A toothed belt's idler pulley turns on two small ball bearings, and this foot carries them above the aluminium floor of a linear axis. Measured from that floor, the lower bearing's inner ring (5 mm bore, 6.9 mm outside) must sit at 7 mm, while the pulley's rotating 24 mm flange comes down to 6 mm around it; an M5 screw passes through the whole stack into the floor. The belt's centre is 15.5 mm up, its two strands can pull with 205 N each in the same direction, and 900 feet are needed a year.

Two strands at 205 N pull the stack over with 410 N, so the foot should be wide where it stands and narrow where it meets the bearing.

The lower 5 mm is 14 mm in diameter and passes 1 mm beneath the turning flange. Above it a 6.8 mm neck rises to 7 mm and touches only the inner ring, so the bearing runs free. The bore is 5.1 mm for the M5 screw.

The screw's clamping force has to keep both joints closed, right to the edge that the belt tries to lift. On a ring that takes the tilting moment x 8D / (D² + d²). At the floor that is 410 x 15.5 x 8 x 14 / (14² + 5.1²) = 3,210 N; at the neck, 410 x 8.5 x 8 x 6.8 / (6.8² + 5.1²) = 2,620 N. An M5 screw of A2-70 stainless, tightened to 3.5 N m, gives about 3.5 / (0.2 x 0.005) = 3,500 N. That covers both, but the floor by only 9%, and a torque wrench can leave the screw a quarter short, at 2,625 N. The neck's joint just stays closed even then, but the 14 mm base lifts at its edge under the full pull. It must grow to 18 mm, where the floor needs no more than the neck.

At 3,500 N the neck bears 220 MPa. The belt's pull bends it most at its root, 10.5 mm below the belt's centre, and adds 410 x 10.5 / 21.1 = 204 MPa at the edge there. That makes 424 MPa, or 480 with the screw a quarter too tight. Annealed 303 would yield, so the bar must be cold-drawn, with a yield strength of at least 500 MPa.

I turn it from cold-drawn 303 stainless bar in one set-up, which keeps both end faces square to the bore. It cuts freely and needs no plating that would change the height.

The part in CadQuery (millimetres):

```python
"""Idler foot."""

import cadquery as cq

SPACER_D = 6.8
SPACER_L = 7


def make_idler_foot():
    return (
        cq.Workplane("XY")
        .circle(14 / 2)
        .extrude(SPACER_L - 2)
        .union(cq.Workplane("XY").circle(SPACER_D / 2).extrude(SPACER_L))
        .cut(cq.Workplane("XY").circle(5.1 / 2).extrude(SPACER_L))
    )


result = make_idler_foot()
```
